A drone's camera head slides back on two fixed pins when it is knocked, and springs return it. This piece guides the head's plate on one pin. Datum: the plate's rear face at rest; positive is forward.

- The pin is aluminium, 6 mm in diameter. It stands free from a floor at −25 mm to a 7 mm stop washer at +14 mm.
- The plate is acetal, 8 mm thick, with a 9 mm bore. The pins are 32 mm apart.
- This piece rests against the washer, and meets the floor after 10 mm of travel.
- A spring round the pin, 12 mm outside and 10 mm inside, pushes the plate forward with 6 to 15.5 N.
- A knock of 50 N, up to 53 mm off centre, must not jam the slide.
- There is damp and dust, and no lubrication.
- 200 a year.

Jamming is the risk. With friction of about 0.2, a push 53 mm off centre needs a bearing at least 2 × 0.2 × 53 = 21 mm long, before the springs are counted. The two springs take 12 N of the 50 N at the start, which leaves 38 N for friction, so the length grows to 21.2 × 50 / 38 = 28 mm. The pin's 39 mm less the 10 mm of travel allows 29 mm, and I use it all. Under 50 N that slides up to about 55 mm off centre; beyond about 72 mm it jams however hard the knock. At 53 mm the margin is thin: friction takes 36.5 N, and the 13.5 N left over moves the head less than 1 mm against the springs. Friction above 0.21 would hold it still under 50 N, and above 0.27 would jam it, so try one pair dusty at 53 mm before the rest are made. The piece runs from −15 to +14 mm, so its two ends also set the limits of travel.

Acetal runs dry on aluminium and isn't troubled by damp. The body is turned to 9.08 mm, a press fit in the plate. A 13 mm collar, 1.5 mm thick, stops it at the plate's rear face and gives the spring its seat. Behind the collar, the same 9.08 mm body guides the spring from inside.

Pressing in closes the bore slightly, so it is reamed again afterwards to 6.1 mm.

CAD program (CadQuery, mm):

```python
"""Runner. A long plain bearing, pressed into the slider up to its collar at Z = 0 and then reamed again. It slides under a knock of 50 N up to 55 mm off centre."""

import cadquery as cq

LEAD_IN = 0.4
TOWER_TO = 60
PIN_POCKET = 3
LIMITER_TRAVEL = 10
RUNNER_L = 29
RUNNER_BORE = 6.1
RUNNER_D = 9.08
RUNNER_COLLAR = 13
RUNNER_COLLAR_T = 1.5
PIN_Y, PIN_L = TOWER_TO - PIN_POCKET, LIMITER_TRAVEL + RUNNER_L
SLIDER_Y = 82
RUNNER_FRONT = PIN_Y + PIN_L - SLIDER_Y


r, bore, back = RUNNER_D / 2, RUNNER_BORE / 2, RUNNER_FRONT - RUNNER_L
result = (
    cq.Workplane("XZ")
    .polyline([(bore, back), (r, back), (r, -RUNNER_COLLAR_T), (RUNNER_COLLAR / 2, -RUNNER_COLLAR_T), (RUNNER_COLLAR / 2, 0), (r, 0),
               (r, RUNNER_FRONT - LEAD_IN), (r - LEAD_IN, RUNNER_FRONT), (bore, RUNNER_FRONT)])
    .close()
    .revolve(360, (0, 0, 0), (0, 1, 0))
)
```
